This plate closes the back of a wrist motor, carries the rotor's rear bearing and centres a brake of 0.8 N m. The datum is the end face of the motor's body, 67 mm outside, with a 62 mm bore 9.5 mm deep and three radial M3 screw holes 5.25 mm inside, at 80°, 200° and 320°; the 42 mm bearing lies from 3.5 to 10.5 mm inside and must slide under a wave spring that leans on the brake, the brake is 60 mm across and seats 1.5 mm inside with three M3 screws on a 53 mm circle from 50°, and the motor's windings end 10 mm inside. Three 1.6 mm motor wires and a thermistor lead, with their plug already fitted, leave at 140° and 26 mm radius through a slit, flanged bush made for a 5 mm hole; the rotor must run true to the gear ahead of it, and 1,500 plates are used a year.

Running true decides the fits. The plate is turned from 6061-T6 with a 62.02 mm outside, a press fit of 0.02 mm in the motor's body, so no play adds to the rotor's error. The press closes the bearing seat by about 0.01 mm. I therefore bore it 42.03 mm, and the bearing keeps 0.02 mm to slide under its spring.

A rim 67 mm across and 1.5 mm thick stops the plate on the body's end. Inside the rim a recess 60.09 mm across and 3 mm deep centres the brake. The disc is 7.5 mm thick, tapped through for the brake's screws, and ends 1 mm short of the windings. Three blind radial threads secure it.

The wires pass a 5 mm hole, where the bush keeps them off the metal's edges. A 3 mm slot from there to the rim lets them in sideways one by one, so the plug stays on.

The model, in CadQuery:

```python
"""Small bearing plate.

z runs out of the motor toward the brake, and the datum, the end face of the motor's body, lies at z = 35.
Angles run from x, anticlockwise as seen from the brake.
"""

import math
import cadquery as cq

ball_r = 21
brake_r, brake_holes_r, brake_screw_d = 30, 26.5, 3
case_r = 33.5
plate_t, plate_r, plate_grip = 7.5, 31, 0.01
plate_screw = (3, 8)
lead_r, motor_d = 26, 3.5
FIT = 0.01
SLIDE = 0.045
BRAKE_SCREWS_AT = 50
PLATE_SCREWS_AT = 80
MOTOR_LEAD_AT = 140  # clear of the cap's bosses at 0, 120 and 240
PLATE_SUNK, PLATE_RIM, LEAD_SLOT = 1.5, 1.5, 3  # the bearing plate's rim bears on the end of the motor's body and centres the brake; the motor's wires enter sideways
PLATE_CLOSES = 0.005  # on the radius: what the bearing plate's press fit closes its bearing's seat
PITCH = 0.5  # M3
POINT = math.tan(math.radians(20))  # cone of a 140 degree drill

plate_at = 26
brake_at = plate_at + plate_t
back = brake_at + PLATE_SUNK
plate_top = back + PLATE_RIM

# A light press fit in the motor's body keeps the rotor true to the gear.
bore, pilot, brake = ball_r + FIT + PLATE_CLOSES, plate_r + plate_grip, brake_r + SLIDE
smallest, largest = cq.selectors.RadiusNthSelector(0), cq.selectors.RadiusNthSelector(-1)
plate = (
    cq.Workplane("XZ")
    .polyline([
        (bore, plate_at), (pilot, plate_at), (pilot, back), (case_r, back),
        (case_r, plate_top), (brake, plate_top), (brake, brake_at), (bore, brake_at),
    ])
    .close()
    .revolve(360, (0, 0), (0, 1))
    .edges(smallest).chamfer(0.5)
    .faces("<Z").edges(largest).chamfer(0.5)
    .faces(">Z").edges(largest).chamfer(0.3)
    .faces(">Z").edges(smallest).chamfer(0.5)
)

# brake threads
plate = plate.cut(
    cq.Workplane("XY", origin=(0, 0, plate_at))
    .polarArray(brake_holes_r, BRAKE_SCREWS_AT, 360, 3)
    .circle(brake_screw_d / 2)
    .extrude(plate_t)
)

# plate threads
thread_r, core_r = plate_screw[0] / 2, (plate_screw[0] - PITCH) / 2
depth = plate_screw[1] - (case_r - plate_r) + 1
drilled = depth + 3 * PITCH
thread = (
    cq.Workplane("XZ", origin=(0, 0, plate_at + plate_t / 2))
    .polyline([
        (pilot - drilled - core_r * POINT, 0), (pilot - drilled, core_r), (pilot - depth, core_r),
        (pilot - depth, thread_r), (pilot + 0.3, thread_r), (pilot + 0.3, 0),
    ])
    .close()
    .revolve(360, (0, 0), (1, 0))
)
for k in range(3):
    plate = plate.cut(thread.rotate((0, 0, 0), (0, 0, 1), PLATE_SCREWS_AT + 120 * k))

# motor lead
lead = (
    cq.Workplane("XY", origin=(lead_r, 0, plate_at))
    .circle((motor_d + 1.5) / 2)
    .extrude(plate_top - plate_at)
)
slot = cq.Workplane("XY", origin=(lead_r, 0, plate_at)).box(  # the motor keeps its plug
    case_r - lead_r + 1, LEAD_SLOT, plate_top - plate_at, centered=(False, True, False)
)
plate = plate.cut(lead.union(slot).rotate((0, 0, 0), (0, 0, 1), MOTOR_LEAD_AT))

result = plate
```
